We need the fork that joins a robot hand's middle finger to its palm. Datum: the middle of the knuckle axis; x across, y to the fingertip, z to the gripping side.

- Palm: front wall at y -23.5. A bracket below z -7.8 reaches y -7.4; its groove is 8.6 wide, floor z -13, and runs 4.8 into the wall. An M3 screw comes up at y -18.8.
- Finger: turns on a 3 x 18 pin from 20° back to 85° closed. Its thrust wheels reach x 4.9 and, 11.6 across, x -5.2. Between them, at x 0, a cord rim 3.4 wide turns with it, 8.5 in radius. Its rear face, 7.4 from the axis, needs a stop at 20° back.
- Closing cord, up to 148 N: x 0, z 8, free.
- Opening cord: from (6, -27.5, 8) to behind a 4.1 radius at x 4.2.
- Coupling cord, 284 N: from behind a 5.5 radius at x -4.3 to a hollow M3 screw, head 6 x 5, in a 5.5 square nut 1.8 thick. It must stay adjustable.

Knocks: 10 N sideways or toward the back, 95 mm out. 50 yearly.

The fork is sintered PA12, printed on its side, then reamed for the pin and drilled for the opening cord. At 50 a year no tool would pay for this shape.

A gap of 10 mm in a width of 18 leaves cheeks of 4 mm. The larger wheel reaches past the gap, so its cheek has a recess 0.3 deep, open at the front so that the fork slides on over it. Two chins below the axis meet the finger's rear face at 20° back.

A tenon 8 wide and 6 high lies in the palm's groove and goes 4.5 into the wall; an M3 insert in it takes the screw.

The adjusting screw rises at 45°, so its head comes out on the gripping side behind the knuckle, where a blade reaches it. Its nut sits in a slot in a boss. On the nut's face less a 3.4 mm hole, 284 N makes about 13 MPa. Behind the boss the block is hollow, with walls of 2.2 mm; the room for the screw's head opens the upper one and leaves 1.4 mm of the side wall next to it.

The part in CadQuery (millimetres):

```python
"""Middle mount."""

import math
import cadquery as cq

PLAY, RUNNING = 0.3, 0.4  # between printed pieces that stand still, and that pass each other
END_PLAY = 0.1  # beside an idler or sheave
LEAD = 0.3  # lead-in chamfers
TIGHT = 0.03
PALM_LENGTH = 81
WALL = 2.5
FRONT_T = 8  # the front wall between the cover posts takes the pull of the four fingers' cords
M3_CLEAR = 3.4
INSERT_D = 4
INSERT_L = 4
ROOT, SIDE = cq.Vector(-6.5, 104.5, 25), -1  # of the middle finger, which has no splay
BACK_STOP = -20
BARREL_R = 7
SHOULDER = BARREL_R + RUNNING  # a link's block begins and ends this far from a hinge
LINK_WALL = 2.2
FORK_W = 8
HINGE_D = 3
BUSH_L = 6
KNUCKLE_BUSH_L = 4
WIDER = KNUCKLE_BUSH_L - BUSH_L / 2  # how much further out than at the other hinges everything lies at a knuckle
RAMP = 0.5
IDLER_ROOT = 7.6
IDLER_T = 1.4
IDLER_X = (FORK_W - IDLER_T) / 2 - END_PLAY
HINGE_DRUM_T = 1.8
HINGE_DRUM_RIM = 0.3
HINGE_DRUM_SUNK = 0.3
DRUM_X = FORK_W / 2 + HINGE_DRUM_SUNK - END_PLAY - HINGE_DRUM_T / 2
CORD_D = 0.6  # opening cords of 445 N
COUPLING_WAY = 1.8
DRIVE_WAY = 2
IDLER_ARM = (IDLER_ROOT + CORD_D) / 2
KNUCKLE_RIM_R = 8.5
KNUCKLE_RIM_W = 3.4
MOUNT_ARM = 5.5  # of the coupling cord at a knuckle
ADJUSTER_L = 6.5
HEAD_D = 6
HEAD_L = 5
NUT_W, NUT_T, NUT_SEAT, NUT_BACKING = 5.5, 1.8, 9.5, 1  # DIN 562
NUT_DEPTH = NUT_T + 2 * END_PLAY + NUT_BACKING
MOUNT_AIM = 45
TUBE_L = 6
TUBE_X = 6
TUBE_Z = 33
MOUNT_W, MOUNT_HALF, CHIN = 18, 7.5, 2  # the back stop's face begins CHIN under the hinge
TENON_W, TENON_Z, TENON_L, ROOT_SCREW_IN = 8, (-13, -7), 4.5, 4.7
NUT_BOSS_X, NUT_BOSS_WALL = 2.1, 1  # the boss's inner side
SERVO_HEIGHT = 23
FINGER_SERVO_X, FINGER_SERVO_PITCH, FINGER_SERVO_Y = -24, 20.5, 45
OUTPUT_COLLAR = 0.5
SPOOL_GROOVE = 1.7
FLANGE_T = 0.4
FINGER_FLANGE_T = 1.4
TIE_FLANGE_T = 0.7
KNOT_ROOM = 2.5
DRUM_CORE = 13.8
DRUM_H = TIE_FLANGE_T + SPOOL_GROOVE + FLANGE_T
DRUM_ARM = (DRUM_CORE + CORD_D) / 2
BED_T = 5
BED_TOP = WALL + BED_T
UP = cq.Vector(0, 0, 1)


def brick(x0, x1, y0, y1, z0, z1, plane="XY"):
    return (
        cq.Workplane(plane)
        .workplane(offset=z0)
        .center((x0 + x1) / 2, (y0 + y1) / 2)
        .rect(abs(x1 - x0), abs(y1 - y0))
        .extrude(z1 - z0)
    )


def hole(mouth, way, d, depth):
    """A hole from its mouth along way."""
    return cq.Workplane(cq.Plane(mouth, normal=way)).circle(d / 2).extrude(depth)


def lead_in(mouth, way, d):
    return cq.Solid.makeCone(d / 2 + LEAD, d / 2, LEAD, cq.Vector(mouth), cq.Vector(way))


def touch(round_, at, hand):
    """Where a cord from that point comes onto a round (hand 1), or leaves it for that point (hand -1)."""
    centre, axis, arm = round_
    out = at - centre
    out = out - axis * out.dot(axis)
    turn = hand * math.acos(arm / out.Length)
    out = out.normalized()
    return centre + (out * math.cos(turn) + axis.cross(out) * math.sin(turn)) * arm


def run(first, second):
    """The ends of a cord's straight run between two rounds."""
    end = second[0]
    for _ in range(4):
        start = touch(first, end, -1)
        end = touch(second, start, 1)
    return start, end


def opening_run():
    """The opening cord's run from the guide tube to the hinge, in the mount's frame."""
    drum_z = (BED_TOP + SERVO_HEIGHT + OUTPUT_COLLAR
              + FINGER_FLANGE_T + SPOOL_GROOVE + TIE_FLANGE_T + KNOT_ROOM + DRUM_H / 2)
    drum = (cq.Vector(FINGER_SERVO_X + FINGER_SERVO_PITCH, FINGER_SERVO_Y, drum_z) - ROOT, UP, DRUM_ARM)
    middle = cq.Vector(-SIDE * TUBE_X, PALM_LENGTH - FRONT_T / 2 - ROOT.y, TUBE_Z - ROOT.z)
    hinge = (cq.Vector(-SIDE * (IDLER_X + WIDER), 0, 0), cq.Vector(1, 0, 0), IDLER_ARM)
    # the guide tube lies midway between the two runs of the cord
    start, end = run(drum, (middle, UP, 0))
    way = (end - start).normalized()
    start, end = run((middle, UP, 0), hinge)
    way = (way + (end - start).normalized()).normalized()
    return run((middle + way * (TUBE_L / 2), UP, 0), hinge)


depth, gap = ROOT.y - PALM_LENGTH, FORK_W + 2 * WIDER
root_screw_y = min(-SHOULDER - ROOT_SCREW_IN, ROOT_SCREW_IN - depth)

# the seat of the coupling cord's nut; its z points back along the cord
aim, lane = math.radians(MOUNT_AIM), DRUM_X + WIDER
back = cq.Vector(0, -math.cos(aim), math.sin(aim))
seat = cq.Plane(
    origin=(
        SIDE * lane,
        -NUT_SEAT * math.cos(aim) - MOUNT_ARM * math.sin(aim),
        NUT_SEAT * math.sin(aim) - MOUNT_ARM * math.cos(aim),
    ),
    xDir=(1, 0, 0),
    normal=back,
)

# the finger's rear face lies flat on the two chins at the back stop
stop = math.radians(BACK_STOP)
chin = [
    (SHOULDER * math.cos(stop) + under * math.sin(stop), SHOULDER * math.sin(stop) - under * math.cos(stop))
    for under in (MOUNT_HALF, CHIN)
]
# the line from the chin toward the barrel's top meets the barrel here
dy, dz = chin[1][0], chin[1][1] - BARREL_R
t = -2 * BARREL_R * dz / (dy**2 + dz**2)
nose = (t * dy, BARREL_R + t * dz)
halfway = (math.atan2(nose[1], nose[0]) + math.pi / 2) / 2

part = (
    cq.Workplane("YZ")
    .polyline([(0, BARREL_R), (-depth, BARREL_R), (-depth, -MOUNT_HALF), (-SHOULDER, -MOUNT_HALF), *chin, nose])
    .threePointArc((BARREL_R * math.cos(halfway), BARREL_R * math.sin(halfway)), (0, BARREL_R))
    .close()
    .extrude(MOUNT_W / 2, both=True)
)
part = part.union(brick(-TENON_W / 2, TENON_W / 2, -depth - TENON_L, -SHOULDER, *TENON_Z))
part = part.faces("<Y").edges().chamfer(2 * LEAD)
screw = (0, root_screw_y, TENON_Z[0])
part = part.cut(hole(screw, (0, 0, 1), INSERT_D, INSERT_L + 1.5)).cut(lead_in(screw, (0, 0, 1), INSERT_D))
part = part.cut(brick(-gap / 2, gap / 2, -SHOULDER, SHOULDER, TENON_Z[0], SHOULDER))

boss_half = (NUT_W + PLAY) / 2 + NUT_BOSS_WALL
inside, behind = MOUNT_W / 2 - LINK_WALL, seat.origin.y - boss_half
part = part.cut(
    brick(-inside, inside, -depth - TENON_L, behind, LINK_WALL - MOUNT_HALF, BARREL_R - LINK_WALL)
)

# the boss of the adjuster's nut, cut free of the tongue and its drum
part = part.union(
    brick(SIDE * (MOUNT_W / 2 - lane), SIDE * (NUT_BOSS_X - lane), -boss_half, boss_half, -NUT_SEAT / 2, NUT_DEPTH, seat)
)
part = part.cut(hole((-gap / 2, 0, 0), (1, 0, 0), 2 * SHOULDER, gap))
part = part.cut(
    hole(
        (-KNUCKLE_RIM_W / 2 - RUNNING, 0, 0), (1, 0, 0),
        2 * (KNUCKLE_RIM_R + RUNNING), KNUCKLE_RIM_W + 2 * RUNNING,
    )
)
ramp = (
    cq.Workplane("XY")
    .polyline([
        (-gap / 2, MOUNT_ARM), (gap / 2, MOUNT_ARM),
        (gap / 2 + RAMP, SHOULDER), (-gap / 2 - RAMP, SHOULDER),
    ])
    .close()
    .extrude(-TENON_Z[0], both=True)
)
part = part.cut(ramp)

# the drum's recess in a fork's cheek, open toward the free end so that the fork slides on over it
radius = MOUNT_ARM + HINGE_DRUM_RIM + PLAY
part = part.cut(hole((SIDE * gap / 2, 0, 0), (SIDE, 0, 0), 2 * radius, HINGE_DRUM_SUNK))
part = part.cut(brick(0, SIDE * (gap / 2 + HINGE_DRUM_SUNK), 0, SHOULDER, -radius, radius))

# the nut's slot, open to the mount's side, and room to put the screw in and for the cord
half, head = (NUT_W + PLAY) / 2, HEAD_D / 2 + PLAY
part = part.cut(brick(-SIDE * half, SIDE * (half + NUT_W), -half, half, 0, NUT_DEPTH - NUT_BACKING, seat))
part = part.cut(brick(-head, head, -head, head, NUT_DEPTH, NUT_DEPTH + HEAD_L + ADJUSTER_L + PLAY, seat))
part = part.cut(hole(seat.origin + back * NUT_DEPTH, back * -1, M3_CLEAR, ADJUSTER_L + PLAY))
part = part.cut(hole(seat.origin, back * -1, COUPLING_WAY, NUT_SEAT))

# the opening cord's way
start, end = opening_run()
part = part.cut(hole(start, (end - start).normalized(), DRIVE_WAY, (end - start).Length - IDLER_ARM))

# the hinge pin's bore
pin = (SIDE * MOUNT_W / 2, 0, 0)
part = part.cut(hole(pin, (-SIDE, 0, 0), HINGE_D - TIGHT, MOUNT_W))
part = part.cut(lead_in(pin, (-SIDE, 0, 0), HINGE_D - TIGHT))

result = part
```
